Cooling air enters a switchgear cabinet through two filters in its door. This frame holds one filter mat in the door and carries the louvred cover.

Depths are from the door's outer face, other places from the opening's middle.
- The opening is 223 mm square, in 2 mm sheet plus its coating. The frame goes in from outside, without tools.
- The mat is 217 wide, 213 high and 12 mm thick. The louvres hold its front 5 mm before the face.
- The cover leaves 243.8 x 244 mm inside its rim. Its four loops, 14 x 1.5 mm, stand 60 mm to the sides and 108.25 mm up and down, and reach 6.5 mm behind the face. Each has an eye 8 x 2.8 mm, 2.6 mm behind the face. The cover must click on and pull off; the mat must not foul the loops.
- About 260 m3/h passes, an estimate.
- 30 mm behind the face is free.
- The plastic must be self-extinguishing.
- Yearly need: 1200.

The frame is a shallow tray with a flange, injection moulded in flame-retardant ABS, which is springy enough to snap in.

Its collar is 222.4 mm square. Four barbs on the collar's sides catch 0.7 mm behind the sheet's edge. They start 2.3 mm behind the face, which leaves 0.3 mm for the coating. The flange of 243.2 x 240 mm covers the edge of the opening and fits inside the cover.

The floor lies 7 mm behind the face, so with the louvres it makes the 12 mm pocket for the mat. It is a lattice of sixteen 50 mm openings with 3 mm bars. The air passes at 260 / 3600 / 0.04 = 1.8 m/s.

Eight small ribs keep the mat to 213 mm in height, clear of the loops. Four nibs, about 1 mm high, snap into the loops' eyes.

Windows in flange and floor let the two mould halves form the barbs and nibs without slides.

The part in CadQuery (millimetres):

```python
"""Grille frame."""

import cadquery as cq

DOOR_T = 2
LOUVRE_BACK = 5
GRILLE_T, GRILLE_CUTOUT, GRILLE_FLANGE, GRILLE_CATCH, MAT, MAT_T = 2, 223, (243.2, 240), 55, (217, 213), 12
MAT_RIB, MAT_RIBS = 3, (-90, -30, 30, 90)  # hold the mat clear of the snap loops
LOOP_AT = (60, 108.25)
NIB, NIB_L = [(109.4, -1), (108.15, -3.3), (109.4, -4.5)], 7  # the frame's nibs that they click over: y, z
GRILLE_COLLAR = GRILLE_CUTOUT - 0.6
BARB_L = 14
BARB_H = 1
LATTICE = 4
LATTICE_PITCH = 53
LATTICE_BAR = 3
BARB_Z = -DOOR_T - 0.3  # the barbs leave room for the door's coat
PIN_DRAFT, ROOT_R, RIB_T = 0.6, 0.8, 1.3  # mouldings: draft of the windows under the nibs, radius of inside corners, thickness of ribs
SIDES = (-1, 1)


def corners(x, y):
    return [(i * x, j * y) for i in SIDES for j in SIDES]


def level(z):
    return cq.Workplane("XY", origin=(0, 0, z))


def oblong(w, h, r):
    return cq.Sketch().rect(w, h).vertices().fillet(r)


half, floor, mesh = GRILLE_COLLAR / 2, LOUVRE_BACK - MAT_T, LATTICE_PITCH - LATTICE_BAR

# flange and hollow collar
flange = level(0).placeSketch(oblong(*GRILLE_FLANGE, 3)).extrude(GRILLE_T)
collar = level(0).placeSketch(oblong(2 * half, 2 * half, 3)).extrude(floor - GRILLE_T, taper=1)
inside = 2 * (half - GRILLE_T)
cavity = level(GRILLE_T).placeSketch(oblong(inside, inside, 1.5)).extrude(floor - GRILLE_T, taper=1)
part = flange.union(collar).cut(cavity)

# rounded roots: around the floor, and where the collar meets the flange
part = part.faces(cq.selectors.NearestToPointSelector((0, 0, floor))).edges().fillet(ROOT_R)
part = part.edges(
    cq.selectors.BoxSelector((-half - 1, -half - 1, -0.1), (half + 1, half + 1, 0.1))
).fillet(ROOT_R / 2)

# ribs that hold the mat
ribs = (
    level(floor)
    .pushPoints([(x, s * (MAT[1] + MAT_RIB) / 2) for x in MAT_RIBS for s in SIDES])
    .rect(RIB_T, MAT_RIB)
    .extrude(-floor, taper=1)
)
part = part.union(ribs)

# windows under the nibs and over the barbs
nib_windows = (
    level(floor - GRILLE_T)
    .pushPoints(corners(LOOP_AT[0], NIB[1][0]))
    .rect(NIB_L + 2, GRILLE_T)
    .extrude(NIB[1][1] - floor + GRILLE_T, taper=PIN_DRAFT)
)
barb_windows = (
    level(BARB_Z)
    .pushPoints(corners(half + BARB_H, GRILLE_CATCH))
    .rect(2 * BARB_H, BARB_L + 2)
    .extrude(GRILLE_T - BARB_Z)
)
part = part.cut(nib_windows).cut(barb_windows)

# barbs and nibs
barbs = (
    cq.Workplane("XZ")
    .polyline([(half - BARB_H, BARB_Z), (half + BARB_H, BARB_Z), (half - BARB_H, floor)])
    .close()
    .extrude(BARB_L / 2, both=True)
    .translate((0, GRILLE_CATCH, 0))
    .mirror("YZ", union=True)
    .mirror("XZ", union=True)
)
nibs = (
    cq.Workplane("YZ")
    .polyline(NIB)
    .close()
    .extrude(NIB_L / 2, both=True)
    .translate((LOOP_AT[0], 0, 0))
    .mirror("YZ", union=True)
    .mirror("XZ", union=True)
)
part = part.union(barbs).union(nibs)

# lattice
openings = (
    level(floor - GRILLE_T)
    .rarray(LATTICE_PITCH, LATTICE_PITCH, LATTICE, LATTICE)
    .rect(mesh, mesh)
    .extrude(GRILLE_T)
    .edges("|Z")
    .fillet(2)
)

result = part.cut(openings)
```
